Design the seat for one end of a treadmill's front roller axle; 60,000 a year, one at each side of the deck. The axle is a fixed 12 mm bar. Use its centre as datum. The seat is welded to the inner face of a side rail whose top is 15 mm above the datum, whose underside is 25 mm below and whose front end is 52 mm ahead. The rail is a box tube with 1.5 mm walls and corners of 2.5 mm radius. The axle stops 0.5 mm short of the rail's face. A washer on the axle, which does not turn, ends 5.5 mm from that face.

The roller is fitted last, from above, through a slack belt. The tightened belt then pulls the axle rearward; allow 400 N at each end. When the deck is folded its front end points down, and the 6 kg roller hangs forward against the belt. No loose fastener should be needed to keep the axle in.

Belt pull can do the holding if the seat opens away from it. I use a flat steel plate with a slot that starts at the axle and rises forward at 45 degrees to the top edge. The roller drops in from above, and a rearward pull drives the axle into the closed end. The hanging roller pulls the other way with only about 30 N at each bracket, well below the belt's pull.

The slot is 12.5 mm wide for the 12 mm axle, and its closed end is rounded to fit. The plate is 5 mm thick, which leaves 0.5 mm to the washer. Bearing pressure is 400 / (12 x 4.5) = 7 MPa. The rail closes the back of the slot and stops the axle moving endwise.

The outline, 56 x 36 mm, stops 1 mm short of the rail's top and 3 mm short of its underside. The rail's rounded corner starts 2.5 mm down, so the plate's top edge stands 0.5 mm off it. The welds therefore go along the two upright ends, which lie on the flat face for 30 mm each; with a 1 mm throat they carry 400 / (2 x 30 x 1) = 7 MPa. With no bends or handed features, one blanking die makes both sides.

The part in OpenSCAD (millimetres):

```openscad
// Axle bracket.

$fn = 96;

slot_w = 12.5;
bracket_t = 5;

slot_k = slot_w / sqrt(2);
// corners as [x, y, radius]
axle_bracket = [
    [-24, -22, 3],
    [32, -22, 3],
    [32, 14, 2],
    [14 + slot_k, 14, 1.5],
    [0, -slot_k, 6.2],
    [-slot_k, 0, 6.2],
    [14 - slot_k, 14, 3],
    [-24, 14, 3]
];

function xy(c) = [c[0], c[1]];
function unit(v) = v / norm(v);

// arc of radius r that rounds corner p between its neighbours
function fillet(previous, p, next, r) =
    let (
        u = unit(previous - p),
        v = unit(next - p),
        half = acos(u * v) / 2,
        centre = p + unit(u + v) * r / sin(half),
        start = p + u * r / tan(half) - centre,
        a = atan2(start[1], start[0]),
        sweep = sign(cross(-u, v)) * (180 - 2 * half),
        steps = ceil($fn * abs(sweep) / 360)
    )
    [for (i = [0 : steps]) centre + r * [cos(a + sweep * i / steps), sin(a + sweep * i / steps)]];

module rounded_polygon(corners) {
    n = len(corners);
    polygon([
        for (i = [0 : n - 1])
            each fillet(
                xy(corners[(i + n - 1) % n]),
                xy(corners[i]),
                xy(corners[(i + 1) % n]),
                corners[i][2]
            )
    ]);
}

linear_extrude(height = bracket_t)
    rounded_polygon(axle_bracket);
```
